- Carries a toy robot's leg on its hip. All x values run outward from the robot's middle; the outer half joins at x 30.5.
- Hip journal: 10 mm mean diameter, tapering 1.2° a side, x 18.4 to 35.7.
- Fixed stop peg: 4.6 mm, 10.3 mm behind the hip axis, ending at x 23. The leg may swing ±10°.
- Centring spring: coil 14.8 mm inside, starting at x 26.7. Its two legs must grip this part 17.5 mm below the axis, where they lie about 12 mm apart. It is pushed on from outside.
- Keeper: a 12.6 mm disc screwed to the journal's end at x 35.7, which holds the leg on. Its fixed 3.4 mm peg, 14 mm below the axis, also stands between the spring's legs.
- A 6 x 3.4 mm link, x 23.2 to 26.6, runs parallel to the leg, 21 mm behind it.
- Ankle 73 mm below the hip: the shoe's boss face is at x 10, its 5.12 mm seat reaching x 14.5.
- The outer half has four 5 mm screw bosses.
- Side load: 10 N at the sole, 84 mm below the hip.
- 200,000 a year.

The side load asks most: 10 N × 84 mm = 840 N·mm tries to tilt the leg on its journal. So the bearing is a long hub, moulded in one with the ABS shell and reaching x 35.5. Over about 16 mm the edge pressure is 6 × 840 / (10 × 16²) = 2.0 MPa. The bore has the journal's taper and 0.14 mm of play. A 27 mm pad and four gussets tie the hub to the thin wall.

The hub is 14 mm across at its end, so the coil slides over it. Below it stands a rib about 12 mm wide, which the spring's legs grip. Its ramps rise over 5 mm and spread the legs as the spring goes on.

The stop peg runs in a curved slot whose ends limit the swing. A notch in the calf lets the link in. A moulded 5 mm peg forms the ankle, 4 mm deep in the shoe, and four wells take the screw heads.

The model, in FreeCAD:

```python
"""Right leg inner. z runs up from the floor, with the hip axis at 84, and +y is behind.
The left leg's half is drawn first and mirrored at the end, so this one lies at -x."""

import math
import FreeCAD as App
import Part
from FreeCAD import Vector

WALL = 1.5
DRAFT = 1.5
SHUT_DRAFT = 3  # where steel shuts on steel
CLEAR_D = 2.6
BOSS_D = 5
WELL_D = 4.9
WELL_WALL, WELL_FLOOR, SPIGOT = 1.2, 1.4, 1  # each boss enters its well's socket by SPIGOT
HIP_Z, HIP_SWING = 84, 10
AXLE_Z = 11  # the ankle's axis
RIB_T = 1.15
LEG_X = 30.5
LEG = [(3, -32, 30, 23, 0.73), (14, -32, 30, 22.8, 0.73), (19, -31, 29.5, 22.5, 0.73), (24, -27.5, 28.5, 22, 0.73),
       (30, -24, 27, 21.3, 0.74), (38, -20, 23.5, 19.5, 0.74), (46, -18, 19, 17.5, 0.74),
       (54, -15.5, 15.5, 13.5, 0.76), (58, -14.5, 14.5, 11, 0.8), (63, -14.5, 14.5, 11, 0.8),
       (68, -15, 15, 11.7, 0.84), (76, -15.7, 15.7, 11.8, 0.84), (84, -16, 16, 11.8, 0.84),
       (89, -15, 15, 11.7, 0.84), (93, -12, 12, 9.5, 0.8), (95.5, -8, 8, 5.5, 0.7), (96.4, -4.5, 4.5, 2.8, 0.66)]
HEM = [(-42, -2), (42, -2), (42, 30.5), (19, 30.5), (5, 6.3), (-6, 6.3), (-21, 13.8), (-31, 19.8), (-42, 24)]
KNEE_Z, KNEE_D, KNEE_INNER, KNEE_GROOVE_PITCH = 60, 13.5, 16, 2.2
KNEE_CAP = [(0, 47.5), (7, 47.8), (9.3, 49.5), (6, 64.7), (0, 65)]
KNEE_PLATE = [(0, 37.3), (4, 37.5), (5.5, 47), (3.8, 54.1), (0, 54.3)]
KNEE_ROOM = [(0, 39), (2.4, 39.2), (4, 49), (4.3, 63), (0, 63.3)]
TOE_PLATE = [(0, 12), (12, 12.4), (9.5, 28.5), (8, 30.4), (0, 30.7)]
CALF = [(-26, 46), (-19.5, 40), (-14, 34), (-5, 30.5), (5, 30), (15, 33), (30, 42), (30, 52.5), (-26, 52.5)]  # this armour laps over the boot
CALF_H = 0.7
BOOT_LINE = [(-32, 27), (-22, 21.5), (-8, 19), (16, 19)]
THIGH_LINE_Z = 73.5
LEG_SCREWS = [(-20.5, 26), (-3, 47), (12.5, 35), (10.6, 73.2)]  # the lowest shows
LINK_NOTCH = [(17.3, 24), (36, 24), (36, 51.5), (13.5, 51.5), (17.3, 40)]  # where the link enters the calf
ANKLE_D = 5
ANKLE_INNER = 14
ANKLE_FACE = 10
ANKLE_FLOAT = 0.25
PIVOT_D, PIVOT_END, HUB_D, HUB_PAD, PLAY = 10, 35.7, 14, (27, 21.7), 0.14  # the pad's diameter and x
JOURNAL_DRAFT = 1.2
HIP_PAD_X = 18.4
STOP_Y, STOP_D, STOP_END = 10.3, 4.6, 23
LINK_X = 23.2
SPRING_X = 26.7
SPRING_R = 7.9
SPRING_WIRE = 1
SPRING_PITCH = 1.1
SPRING_TURNS = 2
SPRING_PEG_R, SPRING_PEG_D, SPRING_LUG_R, SPRING_RAMP = 14, 3.4, 17.5, 5


def tan(degrees):
    return math.tan(math.radians(degrees))


def both_sides(points):
    """An outline from its +a half."""
    return [*points, *((-a, b) for a, b in points[::-1] if a)]


def oblong(a0, a1, b0, b1):
    return [(a0, b0), (a1, b0), (a1, b1), (a0, b1)]


def band(start, end, width):
    """A straight strip between two points."""
    return turned(oblong(0, math.dist(start, end), -width / 2, width / 2), math.degrees(math.atan2(end[1] - start[1], end[0] - start[0])), start)


def turned(points, degrees, about=(0, 0)):
    c, s = math.cos(math.radians(degrees)), math.sin(math.radians(degrees))
    return [(about[0] + a * c - b * s, about[1] + a * s + b * c) for a, b in points]


def through(rows):
    """The sizes at any b, on curves that pass through the rows and never overshoot them."""
    marks = [row[0] for row in rows]
    rates = [[(v - u) / (q[0] - p[0]) for u, v in zip(p[1:], q[1:])] for p, q in zip(rows, rows[1:])]
    slopes = [rates[0], *([2 * u * v / (u + v) if u * v > 0 else 0 for u, v in zip(p, q)] for p, q in zip(rates, rates[1:])), rates[-1]]

    def sizes(b):
        k = min(max(sum(mark <= b for mark in marks) - 1, 0), len(rows) - 2)
        h = marks[k + 1] - marks[k]
        t = (b - marks[k]) / h
        return [(1 + 2 * t) * (1 - t) ** 2 * u + t * (1 - t) ** 2 * h * p + t * t * (3 - 2 * t) * v + t * t * (t - 1) * h * q
                for u, v, p, q in zip(rows[k][1:], rows[k + 1][1:], slopes[k], slopes[k + 1])]

    return sizes


def inset(rows, wall):
    """Rows at even steps along the outline, moved inward by wall (outward if it is negative)."""
    sizes, first, last = through(rows), rows[0][0], rows[-1][0]
    pick = min if wall > 0 else max

    def row(b):
        ring = [(sizes(b + wall * math.sin(t)), wall * math.cos(t)) for t in (k * math.pi / 40 for k in range(-20, 21))
                if first - 1e-6 <= b + wall * math.sin(t) <= last + 1e-6]
        return (b, -pick(-s[0] - w for s, w in ring), pick(s[1] - w for s, w in ring), max(pick(s[2] - w for s, w in ring), 0.6),
                sizes(min(max(b, first), last))[3])

    fine = [row(first + wall + (last - first - 2 * wall) * k / 200) for k in range(201)]
    run = [0]
    for p, q in zip(fine, fine[1:]):
        run.append(run[-1] + math.hypot(q[0] - p[0], max(abs(v - u) for u, v in zip(p[1:4], q[1:4]))))
    count = min(max(round(run[-1] / 4.5), 3 * len(rows) // 2), 26)
    even = through([(s, r[0]) for s, r in zip(run, fine)])
    return [row(even(run[-1] * k / (count - 1))[0]) for k in range(count)]


def revolved(profile, origin, axis, side=Vector(0, 1, 0)):
    """A turned shape from (radius, height) points about the axis, drawn on the given side of it."""
    points = [origin + side * r + axis * h for r, h in profile]
    return Part.Face(Part.makePolygon(points + points[:1])).revolve(origin, axis, 360)


class Half:
    """One side of a parting plane: a and b run in the plane, and the height d along the mould's pull."""

    def __init__(self, origin, across, pull):
        self.origin, self.across, self.pull = origin, across, pull

    def at(self, a, b, d=0.0):
        return self.origin + self.across * a + Vector(0, 0, b) + self.pull * d

    def skin(self, rows, wall=0.0):
        """A smooth, drafted body through the rows; with wall, the room inside it. It starts a little under the parting."""
        under = 1 + max(row[3] for row in rows) / 50 + wall / 5
        rows, wires = inset(rows, wall), []
        for k, (b, a0, a1, high, full) in enumerate(rows):
            before, after = rows[max(k - 1, 0)], rows[min(k + 1, len(rows) - 1)]
            lean = tan(DRAFT) * min(math.hypot(1, max(abs(after[i] - before[i]) for i in (1, 2)) / (after[0] - before[0])), 3)
            tilt = tan(DRAFT) * (1 - 2 * (b - rows[0][0]) / (rows[-1][0] - rows[0][0]))
            mid, half = (a0 + a1) / 2, (a1 - a0) / 2
            knee = full * (high + under) - under
            poles = [(half + lean * under, -under), (half - lean * knee, knee), (full * (half - lean * high), high), (0, high)]
            right, left = ([self.at(mid + s * a, b + tilt * d, d) for a, d in poles] for s in (1, -1))
            edges = []
            for curve_poles in (right, left[::-1]):
                curve = Part.BezierCurve()
                curve.setPoles(curve_poles)
                edges.append(curve.toShape())
            edges.append(Part.LineSegment(left[0], right[0]).toShape())
            wires.append(Part.Wire(edges))
        return Part.makeLoft(wires, True, False, False, 8)

    def wire(self, outline, d, grow=0.0, r=0.0):
        """The outline at height d, grown all round, with corners of radius r."""
        points = [Vector(a, b, 0) for a, b in outline]
        if sum(p.cross(q).z for p, q in zip(points, points[1:] + points[:1])) < 0:
            points.reverse()
        corners = []
        for before, p, after in zip(points[-1:] + points, points, points[1:] + points[:1]):
            u, v = (p - before).normalize(), (after - p).normalize()
            bend = math.atan2(u.cross(v).z, u.dot(v))
            out = Vector(u.y + v.y, -u.x - v.x, 0).normalize()
            tip, slope = p + out * (grow / math.cos(bend / 2)), abs(math.tan(bend / 2))
            if not r or abs(bend) < 0.05:
                corners.append([tip])
                continue
            way = math.copysign(1, bend)
            radius = max(min(r, 0.45 * min((p - before).Length, (after - p).Length) / slope) + way * grow, 0.2)
            corners.append([tip - u * (radius * slope), tip - out * (way * radius * (1 / math.cos(bend / 2) - 1)), tip + v * (radius * slope)])
        corners, edges = [[self.at(p.x, p.y, d) for p in corner] for corner in corners], []
        for corner, following in zip(corners, corners[1:] + corners[:1]):
            if len(corner) > 1:
                edges.append(Part.Arc(*corner).toShape())
            edges.append(Part.LineSegment(corner[-1], following[0]).toShape())
        return Part.Wire(edges)

    def loft(self, levels, r=0.0):
        """A body through (outline, height, growth) levels."""
        return Part.makeLoft([self.wire(*level, r) for level in levels], True, True)

    def prism(self, outline, d0=-3, d1=40, grow=0.0, r=0.0, draft=DRAFT, true_at=0.0):
        """An outline drawn out along the pull. It narrows with the height, or widens if the draft is negative."""
        return self.loft([(outline, d, grow - (d - true_at) * tan(draft)) for d in (d0, d1)], r)

    def pin(self, a, b, d0, d1, diameter, draft=0.0):
        """A round pin of this diameter at d0 that widens toward d1 by the draft."""
        r, length = diameter / 2, abs(d1 - d0)
        profile = [(0, 0), (r, 0), (r + length * tan(draft), length), (0, length)]
        side = Vector(0, math.copysign(1, a), 0.22).normalize()  # the seam lies toward the nearest wall
        return revolved(profile, self.at(a, b, d0), self.pull * math.copysign(1, d1 - d0), side)

    def rib(self, outline, top, root=40):
        """A rib or pad inside a shell, true at its free edge."""
        return self.prism(outline, top, root, draft=-0.75, true_at=top)

    def turn(self, profile, a, b):
        """A turned shape about the pull, with its heights from the parting."""
        return revolved(profile, self.at(a, b), self.pull)


FRONT = Half(Vector(0, 0, 0), Vector(1, 0, 0), Vector(0, -1, 0))
INNER = Half(Vector(LEG_X, 0, 0), Vector(0, 1, 0), Vector(-1, 0, 0))


def below():
    """All that lies beyond the parting."""
    return Part.makeBox(60, 600, 600, Vector(LEG_X, -300, -300))


def raised(body, prisms):
    """The parts of a slightly larger skin that stand as plates."""
    return [solid for prism in prisms for solid in body.common(prism).Solids]


def sunk(body, prisms):
    """What lines and fields cut away, down to a slightly smaller skin."""
    return [solid for prism in prisms for solid in prism.cut(body).Solids]


def wells(half, places, start=0.0):
    """The tubes in which the screws' heads sink."""
    return [half.pin(a, b, start, 40, WELL_D + 2 * WELL_WALL, 0.75) for a, b in places]


def well_holes(half, places, meet=SPIGOT):
    """For each screw: the socket for the boss, the hole for the shank and the well for the head."""
    seat = meet + WELL_FLOOR
    profile = [(0, meet - SPIGOT - 0.5), (BOSS_D / 2 + 0.3, meet - SPIGOT - 0.5), (BOSS_D / 2 + 0.05, meet), (CLEAR_D / 2, meet),
               (CLEAR_D / 2, seat), (WELL_D / 2, seat), (WELL_D / 2 + 40 * tan(0.75), seat + 40), (0, seat + 40)]
    return [half.turn(profile, a, b) for a, b in places]


def hem(half):
    """The V-shaped lower edge, which lets the shin rock over the shoe."""
    return half.prism(HEM, -2.5, 35, r=4, draft=SHUT_DRAFT, true_at=22)


def shin_plate(outline):
    return FRONT.prism([(LEG_X + x, z) for x, z in both_sides(outline)], 8, 40, draft=0)


def leg_shell(half, inserts):
    rows, knee = LEG, KNEE_INNER
    lines = [[*BOOT_LINE, *((y, z + 0.9) for y, z in BOOT_LINE[::-1])], oblong(-20, 20, THIGH_LINE_Z - 0.4, THIGH_LINE_Z + 0.4)]
    fields = [half.prism(line, -2.5, 30, draft=-0.75) for line in lines]
    tip, face = LEG_X - ANKLE_INNER, LEG_X - ANKLE_FACE
    r, shoulder = ANKLE_D / 2, face + ANKLE_FLOAT
    ankle = [(0, tip), (r - 0.35, tip), (r - 0.04, tip + 0.3), (r, shoulder), (r + 1.3, shoulder), (r + 1.5, 40), (0, 40)]

    room = half.skin(rows, WALL)
    room = room.fuse(raised(half.skin(rows, WALL - CALF_H), [half.prism(CALF, -2.9, 30, -WALL, r=12, true_at=15)]))
    room = room.fuse(raised(half.skin(rows, -0.3), [shin_plate(KNEE_ROOM)]))
    room = room.fuse(half.pin(0, KNEE_Z, knee - WALL - 0.8, 5, KNEE_D - 2 * WALL - 0.6, DRAFT))
    room = room.cut([*inserts, half.turn(ankle, 0, AXLE_Z)])

    shell = half.skin(rows)
    shell = shell.cut(sunk(half.skin(rows, 0.4), fields))
    shell = shell.fuse(raised(half.skin(rows, -CALF_H), [half.prism(CALF, -2.7, 30, r=12, true_at=15)]))
    shell = shell.fuse(raised(half.skin(rows, -0.9), [shin_plate(TOE_PLATE)]))
    shell = shell.fuse(raised(half.skin(rows, -1.8), [shin_plate(KNEE_CAP)]))
    shell = shell.fuse(raised(half.skin(rows, -2.6), [shin_plate(KNEE_PLATE)]))
    r = KNEE_D / 2
    shell = shell.fuse(half.turn([(0, 4), (r + 0.3, 4), (r, knee - 2), (r - 1, knee - 0.8), (r - 2.4, knee - 0.8), (r - 2.8, knee), (0, knee)], 0, KNEE_Z))
    shell = shell.cut([half.prism(oblong(-r, r, z - 0.3, z + 0.3), knee - 0.4, knee + 0.5, draft=-10, true_at=knee - 0.4)
                       for k in (-1, 0, 1) for z in [KNEE_Z + k * KNEE_GROOVE_PITCH]])
    shell = shell.cut(below())
    shell = shell.cut(room)
    return shell.cut(hem(half))


def hip_slot():
    """The pivot's stop peg runs in this slot; its ends stop the leg."""
    swing = math.radians(HIP_SWING - 0.95)
    c, s = math.cos(swing), math.sin(swing)

    def outline(d, r):
        def spot(a, b):
            return INNER.at(a, HIP_Z + b, d)

        far, near = STOP_Y + r, STOP_Y - r
        end_a, end_b = STOP_Y * c - r * s, STOP_Y * s + r * c
        arcs = [(spot(far * c, -far * s), spot(far, 0), spot(far * c, far * s)),
                (spot(far * c, far * s), spot(end_a, end_b), spot(near * c, near * s)),
                (spot(near * c, near * s), spot(near, 0), spot(near * c, -near * s)),
                (spot(near * c, -near * s), spot(end_a, -end_b), spot(far * c, -far * s))]
        return Part.Wire([Part.Arc(*arc).toShape() for arc in arcs])

    start, r = LEG_X - STOP_END - 1, (STOP_D + 0.5) / 2
    return Part.makeLoft([outline(start, r), outline(start + 6, r - 6 * tan(0.6))], True, True)


def link_notch():
    return INNER.prism(LINK_NOTCH, -1, LEG_X - LINK_X + 0.4, draft=SHUT_DRAFT, true_at=LEG_X - LINK_X)


SPRING_SPLAY = math.asin((SPRING_R + (SPRING_PEG_D + SPRING_WIRE) / 2) / SPRING_PEG_R)
SPRING_WRAP = 360 * SPRING_TURNS + 180 + 2 * math.degrees(SPRING_SPLAY)
SPRING_END = SPRING_X + SPRING_PITCH * SPRING_WRAP / 360
HUB_END = PIVOT_END - 0.2


def spring_rib():
    """The spring's legs grip this rib. Its ramps spread them as the spring is pushed on."""
    reach = (SPRING_LUG_R * math.sin(SPRING_SPLAY) - SPRING_R - SPRING_WIRE / 2) / math.cos(SPRING_SPLAY) - 0.05
    foot, top = (oblong(-a, a, HIP_Z - SPRING_LUG_R - 1.2, HIP_Z - SPRING_LUG_R) for a in (reach, reach - SPRING_RAMP))
    knee = LEG_X - SPRING_END - 1.3
    return INNER.loft([(top, knee - SPRING_RAMP, -0.07), (foot, knee, -0.03), (foot, 20, 0.2)])


def hip_bore():
    """Tapered like its pivot, with a lead-in at the mouth."""
    mouth, r, slope = LEG_X - HIP_PAD_X, (PIVOT_D + PLAY) / 2, tan(JOURNAL_DRAFT)
    taper, end = (PIVOT_END - HIP_PAD_X) / 2 * slope, LEG_X - PIVOT_END
    profile = [(0, end), (r - taper, end), (r + taper - slope, mouth - 1), (r + taper + 1.4, mouth + 0.4), (0, mouth + 0.4)]
    return INNER.turn(profile, 0, HIP_Z)


def make_left_leg_inner():
    pad, pad_x = HUB_PAD
    # the hub stands on a thick pad, and four gussets tie it to the walls
    gussets = [INNER.rib(band((-16, HIP_Z - 16 * s), (16, HIP_Z + 16 * s), RIB_T), LEG_X - SPRING_X + 0.8, 20) for s in (-1, 1)]
    bracing = INNER.pin(0, HIP_Z, LEG_X - pad_x, 21, pad).fuse(gussets)
    bracing = bracing.fuse([*wells(INNER, LEG_SCREWS, -3), spring_rib()])
    shell = leg_shell(INNER, [bracing])
    hub = INNER.pin(0, HIP_Z, LEG_X - HUB_END, LEG_X - pad_x + 0.5, HUB_D, JOURNAL_DRAFT)
    shell = shell.fuse([hub, *spring_rib().common(below()).Solids])
    shell = shell.cut([*well_holes(INNER, LEG_SCREWS), hip_slot(), link_notch(), hip_bore()])
    return shell.removeSplitter()


piece = make_left_leg_inner()

result = piece.mirror(Vector(0, 0, 0), Vector(1, 0, 0))
Part.show(result)
```
